Two air circuits run along the underside of a gripper housing, in grooves closed by a flat steel plate. This gasket seals them from each other and from outside.

1. The groove is 14.95 mm wide and 1.6 mm deep over the fitted plate. From the centre of the gripper's three finger pivots its lines run along x = ±56 from y = -154 to 131.5, along y = -133 from x = -56 to 27, and along y = -154 from x = -56 to 56.
2. Above x = ±56 a 6.35 mm wide air lane is milled deeper. The cross lines have no other channel.
3. The left lane feeds holes at (27, -133) and (-47.5, -154). The right lane feeds (-27, -154) and (47.5, -154). The holes are 4 mm.
4. Pressure is up to 8 bar; oil mist, 5 to 60 °C.
5. It must keep its place while the plate is fitted. 150 a year.

The gasket has to seal, and on the cross lines it also has to form the air passage.

I use self-adhesive nitrile sheet, 2 mm thick. The plate squeezes it to 1.6, which is 20%. It is stuck to the plate first, so the long strips can't shift. Laser cutting needs no die, which suits 150 a year.

The slots are 6.35 wide like the lanes, with 3.5 mm of rubber on each side. This makes a 13.35 mm strip and leaves 0.8 mm beside it in the groove, into which the squeezed rubber can spread. It also spreads about 0.4 mm into the slot from each side, so on the cross lines the passage is about 5.5 x 1.6 = 8.8 mm².

On the front line the right circuit's slot ends at x = -27 and the left one's at x = -47.5. Between their round ends 14 mm of solid rubber parts the circuits.

The model, in build123d:

```python
"""Channel gasket. Of self-adhesive sheet. It is stuck on the plate from its carrier, and goes in with the plate."""

import math
from build123d import *

BORE_X = 27
SPARE_PORT_X = 47.5
LANE_X = 56
CHANNEL_W = 6.35
NEAR_FEED_Y = -133
FAR_FEED_Y = -154
PORT_Y = 131.5
GASKET_T = 2
GASKET_LAND = 3.5


def both_sides(x, y):
    return [(x, y), (-x, y)]


LANES = [((x, FAR_FEED_Y), (x, PORT_Y)) for x in (-LANE_X, LANE_X)]
FEEDS = [(BORE_X, NEAR_FEED_Y), (-BORE_X, FAR_FEED_Y)]
CROSSINGS = [((-LANE_X, NEAR_FEED_Y), FEEDS[0]), ((LANE_X, FAR_FEED_Y), FEEDS[1]), ((-LANE_X, FAR_FEED_Y), (-SPARE_PORT_X, FAR_FEED_Y))]
GASKET_LINES = LANES + [CROSSINGS[0], both_sides(LANE_X, FAR_FEED_Y)]


def channels(lines, land=0.0):
    with BuildSketch() as slots:
        for (x0, y0), (x1, y1) in lines:
            with Locations(((x0 + x1) / 2, (y0 + y1) / 2)):
                SlotCenterToCenter(math.hypot(x1 - x0, y1 - y0), CHANNEL_W + 2 * land, rotation=90 * (x0 == x1))
    return slots.sketch


outline, slots = channels(GASKET_LINES, GASKET_LAND), channels(LANES + CROSSINGS)
with BuildPart() as gasket:
    extrude(outline, GASKET_T, dir=(0, 0, 1))
    extrude(slots, GASKET_T, dir=(0, 0, 1), mode=Mode.SUBTRACT)

result = gasket.part
```
